- Carries the servo and linkage of a two-finger gripper. Axes: x across, y toward the fingertips, z down; z = 0 is the face that the levers swing over.
- Behind: four M3 pillars end at y = −15, at x = ±16, z = −12 and −43.
- Levers, above: one turns on a pressed 4 mm dowel at (10.5, 0), the other on an M3 shoulder screw at (−10.5, 0). They are geared together.
- Servo: on four M3 posts above, at (±24.75, ±5). The two rear ones also take the M3 pivots of two links that swing 1.3 mm below this part, past the front posts.
- Load: a 20 N knock on the fingertips, up or down, at y = 112.
- Open to damp air.
- 600 a year.

One face carries the linkage and another, square to it, bolts to the pillars. A single bend joins them, so this is one piece of laser-cut sheet: a deck 62 mm wide that runs from y = −15 to 11, and a wall 48 mm high. Milling it from solid would waste most of the block.

The knock bends the wall by 20 N × 125 mm = 2.5 N m. At the lower pillar holes 55 × 2.28 mm of sheet is left, which gives 53 MPa, about a quarter of the yield of 5052-H32. This alloy also takes the 2.5 mm inside radius without cracking, and it stands damp.

All pivots lie in the flat deck and are cut in one setting, so the bend can't disturb the 21 mm between the gears. The dowel's hole is finished to 3.98 mm for a press fit.

The two front post holes are countersunk from below, because the links pass there with only 1.3 mm to spare.

The model, in CadQuery:

```python
"""Gripper frame."""

import cadquery as cq

CLEARANCE = {2: 2.4, 2.5: 2.9, 3: 3.4, 4: 4.5, 5: 5.5, 6: 6.6, 8: 9}  # ISO 273 medium
REAM_FIT = 0.02  # a dowel's hole is this much under its size to press, and over to slip
CHANGER_THICK = 10
ADAPTER_LONG = 20
PALM_THICK = 10
PALM_Z = CHANGER_THICK + ADAPTER_LONG
POSTS, POST_LONG = [(x, y) for x in (-16, 16) for y in (15, -16)], 12
FRAME_Z, FRAME_DECK, SERVO_Z = PALM_Z + PALM_THICK + POST_LONG, -28, 67
SHEET, BEND_R = 2.28, 2.5  # frame and finger holders
FRAME_WIDE, FRAME_HIGH, FRAME_FRONT = 62, 48, 11
FRAME_BACK = FRAME_Z - SERVO_Z
SECTOR_MODULE = 1.5
SECTOR_TEETH = 14
SECTOR_X = SECTOR_MODULE * SECTOR_TEETH / 2
PIVOT_D = 4
PIVOT_SEAT = 3.1
SERVO_HOLES = (49.5, 10)
FRONT_POSTS, LINK_PIVOTS = ([(side * SERVO_HOLES[0] / 2, y * SERVO_HOLES[1] / 2) for side in (1, -1)] for y in (1, -1))  # the links' pivots screw into the servo's rear posts


def frame_sheet():
    """The bent sheet, deck and wall, without its holes."""
    root = FRAME_BACK + SHEET + BEND_R
    return (
        cq.Workplane("YZ")
        .moveTo(FRAME_FRONT, 0)
        .lineTo(FRAME_FRONT, SHEET)
        .lineTo(root, SHEET)
        .tangentArcPoint((FRAME_BACK, -BEND_R), relative=False)
        .lineTo(FRAME_BACK, -FRAME_HIGH)
        .lineTo(FRAME_BACK + SHEET, -FRAME_HIGH)
        .lineTo(FRAME_BACK + SHEET, -BEND_R)
        .tangentArcPoint((root, 0), relative=False)
        .close()
        .extrude(FRAME_WIDE / 2, both=True)
        .faces(">Y").edges("|Z").fillet(3)
        .faces("<Z").edges("|Y").fillet(3)
    )


def make_frame():
    deck = cq.Workplane("XY", origin=(0, 0, SHEET))
    wall = cq.Workplane("XZ", origin=(0, FRAME_BACK, 0))
    return (
        frame_sheet()
        .copyWorkplane(deck)
        .pushPoints([(-SECTOR_X, 0), *LINK_PIVOTS])
        .hole(PIVOT_SEAT)
        .copyWorkplane(deck)
        .pushPoints([(SECTOR_X, 0)])
        .hole(PIVOT_D - REAM_FIT)
        .copyWorkplane(wall)
        .pushPoints([(x, FRAME_DECK - y) for x, y in POSTS])
        .hole(CLEARANCE[3])
        .copyWorkplane(deck)
        .pushPoints(FRONT_POSTS)  # the links swing past these heads
        .cskHole(CLEARANCE[3], 2 * 1.12 * 3, 90)
    )


result = make_frame()
```
